- Takes the drive from a small brushed motor: 13,900 rpm, 1.8 mN·m at stall.
- Datum: the pinion's lower end, on the motor axis, z up.
- Motor shaft: steel, 1.5 mm, ending at z 2.0. It has eight knurled ridges 0.02 mm high, from z 0.4 to 1.6.
- Mating wheel, 9.0 mm away: nylon, 51 teeth, module 0.3, 20°, shift -0.4, thinned 0.06 mm, z 0.7–1.7.
- It turns in a fixed tunnel 4.2 mm across, from z -0.3 to 2.3, open toward the wheel.
- The pinion must not slip or crack on the shaft.
- 100,000 pieces a year.

Nine teeth at module 0.3 follow from the wheel and the centre distance. A shift of +0.4 thickens their roots and balances the wheel's.

- Under those roots only 0.35 mm remains round the shaft. A plastic ring that thin would relax under a press fit. Brass holds, cuts cleanly and runs well on nylon.
- The blank is turned and drilled from bar, the bore reamed, and the teeth hobbed with the bore as reference, so they run true at 13,900 rpm.
- The bore is 1.5 mm, the shaft's own size. Only the knurl's ridges bite, which grips without stretching the whole ring.
- At 2.0 mm long, it covers the wheel's 1.0 mm face with room for axial scatter, and keeps 0.3 mm from each end of the tunnel.
- Its tips are 3.5 mm across, 0.3 mm clear of the tunnel's side.
- A 0.1 mm bevel at the lower end starts it on the shaft.

CAD program (CadQuery, mm):

```python
"""Motor pinion."""

from math import acos, cos, pi, radians, sin, tan
import cadquery as cq

# motor to first gear; the finest hob is module 0.3
MODULE = 0.3
PINION_TEETH = 9
SHIFT = 0.4  # added to the pinion, taken from the wheel
PINION_THINNING = 0  # backlash, in modules
PRESSURE_ANGLE = 20
PINION_L = 2.0
PINION_BEVEL = 0.1
MOTOR_SHAFT_D = 1.5
PINION_BORE = MOTOR_SHAFT_D  # only the knurl's ridges bite, so that the thin brass ring isn't stretched


def polar(r, angle):
    return r * cos(angle), r * sin(angle)


def gear_outline(module, teeth, shift, thinning=0.0):
    """Involute teeth with fully rounded roots. A tooth points along +x."""
    alpha, pitch = radians(PRESSURE_ANGLE), 2 * pi / teeth
    base = module * teeth / 2 * cos(alpha)
    tip = module * (teeth / 2 + 1 + shift)
    root = module * (teeth / 2 - 1.25 + shift)
    foot = max(base, root + 0.3 * module)
    radii = [foot + (tip - foot) * f for f in (0, 0.15, 0.4, 0.7, 1)]

    def half_angle(r):
        roll = acos(base / r)
        return (pi / 2 + 2 * shift * tan(alpha) - thinning) / teeth + tan(alpha) - alpha - tan(roll) + roll

    outline = cq.Workplane("XY").moveTo(*polar(foot, -half_angle(foot)))
    for k in range(teeth):
        middle = k * pitch
        rising = [polar(r, middle - half_angle(r)) for r in radii]
        falling = [polar(r, middle + half_angle(r)) for r in reversed(radii)]
        outline = (
            outline.spline(rising[1:], includeCurrent=True)
            .threePointArc(polar(tip, middle), falling[0])
            .spline(falling[1:], includeCurrent=True)
            .threePointArc(polar(root, middle + pitch / 2), polar(foot, middle + pitch - half_angle(foot)))
        )
    return outline.close()


result = (
    gear_outline(MODULE, PINION_TEETH, SHIFT, PINION_THINNING)
    .extrude(PINION_L)
    .faces(">Z")
    .workplane(origin=(0, 0, 0))
    .hole(PINION_BORE)
    .edges(cq.selectors.NearestToPointSelector((0, 0, 0)))
    .chamfer(PINION_BEVEL)
)
```
